This link joins two joints of a robot arm. Datum: z runs along the first joint's axis from the elbow, in mm. There a turned spigot, 50.96 across, stands from z = 67.5 to 83 with six radial M3 threads at z = 78; below it the 50 mm gear unit must be covered down to z = 52. The wrist's joint has its axis along x at z = 405. Its output face is at x = 60, looking outward, with a 34 mm pilot, six M3 threads and a 3 mm dowel on a 25 mm circle, and a gear unit to cover back to x = 43. The wrist swings inside, so keep x below 35 free within 70 mm of that axis. Three power and signal leads run from the spigot's centre to the wrist joint's centre, entering from outside. Loads: 113 N m bending at the spigot, 30 N m twist. Indoors; 100 a year.

The link starts on the axis and ends beside the wrist, so it must be cranked, hollow and smooth outside. Sand casting in A356 round one core gives that at this volume; two halves milled and joined would need a seam along the most loaded part.

The tube begins 56 mm round and flattens to 24 x 48 mm as it moves out to x = 56, which leaves the wrist its room. At the root the bored cup is 57 outside and 51 inside. There 113 N m gives about 17 MPa, and near 20 with the screw holes. The six M3 screws carry the twist at 196 N each.

At the wrist end a second cup covers the gear unit, with a 5 mm end wall for screws and dowel. An 18 mm port, 50 mm back from the wrist's axis, lets the leads out onto a flat teardrop pad, and they return through a 15 mm hole at the joint's centre. A cap can close the pad with two small screws. Pad and both cups are machined after casting. The cut that faces the pad at x = 65 runs on across the tube, and at z = 320 it takes 3 mm of the wall. Of a wall cast 5 mm thick, 2 mm would be left, too thin for a sand casting, as a core that shifts by 1 mm halves it. So the core's outer side stays at x = 60 there, and the wall is cast 8 mm thick. That leaves 5 mm after the cut, and about 4 mm at the thinnest, beside the port.

The model, in CadQuery:

```python
"""Forearm."""

import math
import cadquery as cq

LEAD_IN = 0.5
GRIP = 0.02
CLEARANCE = {3: 3.4}
SUNK_HEAD = 2.24  # ISO 10642: head over thread diameter
FOREARM = 405
J4_FACE = 69
J5_FACE = 60
STOCK = 2
FOREARM_ROWS = (
    (84, 0, 0, 56.4, 56.4, 2), (130, 4, 0, 55, 55, 2), (180, 16, 0, 52, 53, 2.1), (230, 31, 0, 47, 50, 2.3),
    (275, 43, 0, 41, 48, 2.5), (320, 51, 0, 34, 47, 2.6), (362, 54.5, 0, 28, 47, 2.6), (396, 56.5, 0, 24, 48, 2.6))
FOREARM_CORE = (  # its outer side stays about 4 mm or more inside the cut that faces the pad
    (84, 0, 0, 47, 47, 2), (130, 4, 0, 47, 47, 2), (180, 16, 0, 44, 45, 2.1), (230, 31, 0, 39, 42, 2.3),
    (275, 43, 0, 33, 40, 2.5), (320, 49, 0, 22, 39, 2.6), (362, 52.5, 0, 16, 34, 2.6), (392, 52.5, 0, 8, 26, 2.6))
COUPLING = 14
FOREARM_TAIL = (58, 40)
FOREARM_PORT = (50, 18)

# The small joint. Its z runs back from the output face.
d = 50
shell_d = 57
mouth = 21  # where the casting that holds it begins
gap = 4  # between that casting and the next link
hub_d = 34
out_circle = 25
out_m = 3
tube_bore = 7
pilot = 1.5
wall = 5
cup_d = d + 1
cup = mouth - gap
way_d = tube_bore + 8  # the cable's way through the next link

FOREARM_ROOT = cq.Plane(origin=(0, 0, J4_FACE), xDir=(1, 0, 0), normal=(0, 0, -1))
FOREARM_HUB = cq.Plane(origin=(J5_FACE, 0, FOREARM), xDir=(0, 0, -1), normal=(-1, 0, 0))
FOREARM_CAP_SCREWS = ((0, -21), (0, 21))


def at(place, z):
    return cq.Workplane(place).workplane(offset=z)


def turned(place, *points):
    """A round shape, given in (radius, z) from one end of its axis to the other."""
    outline = [(0, points[0][1]), *points, (0, points[-1][1])]
    shape = cq.Workplane("XZ").polyline(outline).close().revolve(360, (0, 0, 0), (0, 1, 0))
    return cq.Workplane(obj=shape.val().moved(cq.Location(place)))


def rounded_section(z, x, y, depth, width, fullness):
    def full(v):
        return math.copysign(abs(v) ** (2 / fullness), v)

    angles = [math.radians(10 + 20 * k) for k in range(18)]
    points = [cq.Vector(x + depth / 2 * full(math.cos(a)), y + width / 2 * full(math.sin(a)), z) for a in angles]
    return cq.Wire.assembleEdges([cq.Edge.makeSpline(points, periodic=True)])


def flowing(rows):
    """A link's tube, lofted through rounded sections."""
    return cq.Workplane(obj=cq.Solid.makeLoft([rounded_section(*row) for row in rows]))


def forearm_pad():
    """The teardrop under the forearm's end, in the hub's frame."""
    tail, tail_d = FOREARM_TAIL
    big, small = shell_d / 2, tail_d / 2
    lean = math.asin((big - small) / tail)
    s, c = math.sin(lean), math.cos(lean)
    return (
        at(FOREARM_HUB, -wall)
        .moveTo(big * s, big * c)
        .threePointArc((-big, 0), (big * s, -big * c))
        .lineTo(tail + small * s, -small * c)
        .threePointArc((tail + small, 0), (tail + small * s, small * c))
        .close()
        .extrude(wall + 3)
    )


forearm_skin = (
    flowing(FOREARM_ROWS)
    .union(at(FOREARM_ROOT, -COUPLING - 5).circle(shell_d / 2).extrude(cup + COUPLING + 5))
    .union(at(FOREARM_HUB, 3).circle(shell_d / 2).extrude(cup - 3))
    .union(forearm_pad())
)

room_r = cup_d / 2 - STOCK + 0.4
forearm_room = (
    flowing(FOREARM_CORE)
    .union(at(FOREARM_ROOT, -COUPLING - 3).circle(room_r).extrude(62))
    .union(at(FOREARM_HUB, pilot + 1).circle(room_r).extrude(62))
)

link = forearm_skin.cut(forearm_room)

# The coupling's bore and its countersunk screws
link = link.cut(turned(
    FOREARM_ROOT,
    (cup_d / 2 + LEAD_IN, cup), (cup_d / 2, cup - LEAD_IN), (cup_d / 2, -COUPLING),
))
head, shank = SUNK_HEAD * 3 / 2, CLEARANCE[3] / 2
coupling_screw = turned(
    cq.Plane(origin=((shell_d - 0.6) / 2, 0, J4_FACE + COUPLING - 5), xDir=(0, 1, 0), normal=(1, 0, 0)),
    (head + 1, 1), (shank, shank - head), (shank, -5),
)
for angle in range(0, 360, 60):
    link = link.cut(coupling_screw.rotate((0, 0, 0), (0, 0, 1), angle))

# The flat face of the pad, and the room for the next casting
link = link.cut(at(FOREARM_HUB, -wall - 20).rect(260, 80).extrude(20))
link = link.cut(at(FOREARM_HUB, cup).circle(shell_d / 2 + 2.5).extrude(10))

# What a link has round a module's output: a cup over the gear, a pilot, six screws, a dowel and the cable's way
link = link.cut(turned(
    FOREARM_HUB,
    (cup_d / 2 + LEAD_IN, cup + 6), (cup_d / 2 + LEAD_IN, cup), (cup_d / 2, cup - LEAD_IN), (cup_d / 2, pilot),
    (hub_d / 2 + 0.3, pilot), (hub_d / 2, pilot - 0.3), (hub_d / 2, 0), (way_d / 2, 0), (way_d / 2, -wall - 1),
))
link = link.cut(
    at(FOREARM_HUB, -wall - 0.1)
    .polarArray(out_circle / 2, 30, 360, 6)
    .circle(CLEARANCE[out_m] / 2)
    .extrude(wall + 0.2)
)
link = link.cut(
    at(FOREARM_HUB, -wall - 0.1)
    .pushPoints([(-out_circle / 2, 0)])
    .circle((out_m - GRIP) / 2)
    .extrude(wall + 0.2)
)

port_at, port_d = FOREARM_PORT
link = link.cut(at(FOREARM_HUB, -wall).pushPoints([(port_at, 0)]).circle(port_d / 2).extrude(12))
link = link.cut(
    at(FOREARM_HUB, -wall)
    .pushPoints(FOREARM_CAP_SCREWS)
    .circle(2.5 / 2)
    .extrude(wall + pilot + 0.1)
)

result = link
```
